- First gear of a servo's train, on the motor shaft.
- Shaft: 1.5 mm, plain, ending 3.6 mm above the motor's front face (the datum). The motor's nose reaches 1.2 mm.
- Drives a steel wheel with 62 teeth, module 0.25, 20°, profile shift −0.85, on a parallel axis 8.9 mm away, at heights 2.65 to 3.35. Reduction 6.2:1.
- Turns both ways at up to 19,700 rpm. 13.4 mN·m at stall.
- Runs greased in a round hood, 4.0 mm inside at its narrowest, roof at 3.9.
- 300,000 a year.

A 6.2:1 reduction from 62 teeth means 10 teeth. A profile shift of +0.45 suits the 8.9 mm centres and lifts the root circle to 2.1 mm, which leaves 0.31 mm of brass round the bore.

Hobbing so small a gear one at a time is slow. Drawn brass pinion wire already has the teeth, so each piece is only cut off, turned at the ends and bored.

The bore is reamed to 1.48 mm, a 0.02 mm press on the plain shaft. It has to hold 13.4 mN·m / 0.75 mm = 18 N at the shaft's surface. I make the pinion 2 mm long for that grip, though the wheel is only 0.7 mm thick. It sits from 1.6 to 3.6 mm, clear of the nose and the roof. At 3.2 mm over the teeth it clears the hood by almost 0.4 mm.

The part in FreeCAD (millimetres):

```python
"""Motor pinion. Its lower end is at z = 0, which sits 1.6 mm above the motor's front face."""

import math
import FreeCAD as App
import Part
from FreeCAD import Vector

MOTOR_PINION = (0.25, 10, 0.45, 20, 0.02)
EDGE_BREAK, MOUTH = 0.15, 0.05  # chamfers at the ends of the teeth, and at the bore
MOTOR_PINION_L = 2
MOTOR_PINION_BORE = 1.48


def tip_d(gear):
    module, teeth, shift = gear[:3]
    return module * (teeth + 2 + 2 * shift)


def root_d(gear):
    module, teeth, shift = gear[:3]
    return module * (teeth - 2.5 + 2 * shift)


def polar(radius, angle):
    return Vector(radius * math.cos(angle), radius * math.sin(angle), 0)


def flank(gear, inner_d, outer_d, tight):
    """(radius, half the tooth's angle) up the involute, between two diameters."""
    module, teeth, shift, pressure_angle, thinned = gear
    alpha = math.radians(pressure_angle)
    base = module * teeth * math.cos(alpha) / 2
    at_base = (math.pi / 2 + 2 * shift * math.tan(alpha) - (thinned + tight) / module) / teeth + math.tan(alpha) - alpha
    start = max(base, inner_d / 2)
    radii = [start + (outer_d / 2 - start) * k / 2 for k in range(3)]
    return [(r, at_base - math.tan(math.acos(base / r)) + math.acos(base / r)) for r in radii]


def toothed(gear, inner_d=None, outer_d=None, tight=0):
    """The outline of a spur gear, with a tooth on +x."""
    inner_d, outer_d = inner_d or root_d(gear), outer_d or tip_d(gear)
    side, step = flank(gear, inner_d, outer_d, tight), 2 * math.pi / gear[1]
    foot, tip = side[0][1], side[-1][1]
    edges = []
    for k in range(gear[1]):
        mid = k * step
        for way in (-1, 1):
            edges.append(Part.Arc(*[polar(r, mid + way * a) for r, a in side]).toShape())
            if side[0][0] > inner_d / 2:
                edges.append(Part.LineSegment(polar(inner_d / 2, mid + way * foot), polar(side[0][0], mid + way * foot)).toShape())
        edges.append(Part.Arc(*[polar(outer_d / 2, mid + a) for a in (-tip, 0, tip)]).toShape())
        edges.append(Part.Arc(*[polar(inner_d / 2, mid + a) for a in (foot, step / 2, step - foot)]).toShape())
    return Part.Face(Part.Wire(Part.sortEdges(edges)[0]))


def section(points, x=0):
    """Half a round body as (diameter, z) corners, about an upright axis at x."""
    corners = [Vector(x + d / 2, 0, z) for d, z in points]
    return Part.Face(Part.makePolygon(corners + corners[:1]))


def pinion_outline(gear, length, stub=None, stub_l=0):
    """(diameter, z) along a pinion's blank, the stub lowest."""
    tip, c = tip_d(gear), EDGE_BREAK
    low = [(stub[0] - 2 * c, 0), (stub[0], c), (stub[0], stub_l), (tip, stub_l)] if stub else [(tip - 2 * c, 0), (tip, c)]
    return [*low, (tip, length - c), (tip - 2 * c, length)]


gear = MOTOR_PINION
length = MOTOR_PINION_L
bore = MOTOR_PINION_BORE
stub = None
stub_l = 0

profile = section([(bore, MOUTH), (bore + 2 * MOUTH, 0), *pinion_outline(gear, length, stub, stub_l), (bore + 2 * MOUTH, length), (bore, length - MOUTH)])
profile.rotate(Vector(0, 0, 0), Vector(0, 0, 1), 180 / gear[1])  # the blank's seam falls between two teeth
blank = profile.revolve(Vector(0, 0, 0), Vector(0, 0, 1), 360)
teeth = toothed(gear, outer_d=tip_d(gear) + 0.02).extrude(Vector(0, 0, length))

result = blank.common(teeth).removeSplitter()
Part.show(result)
```
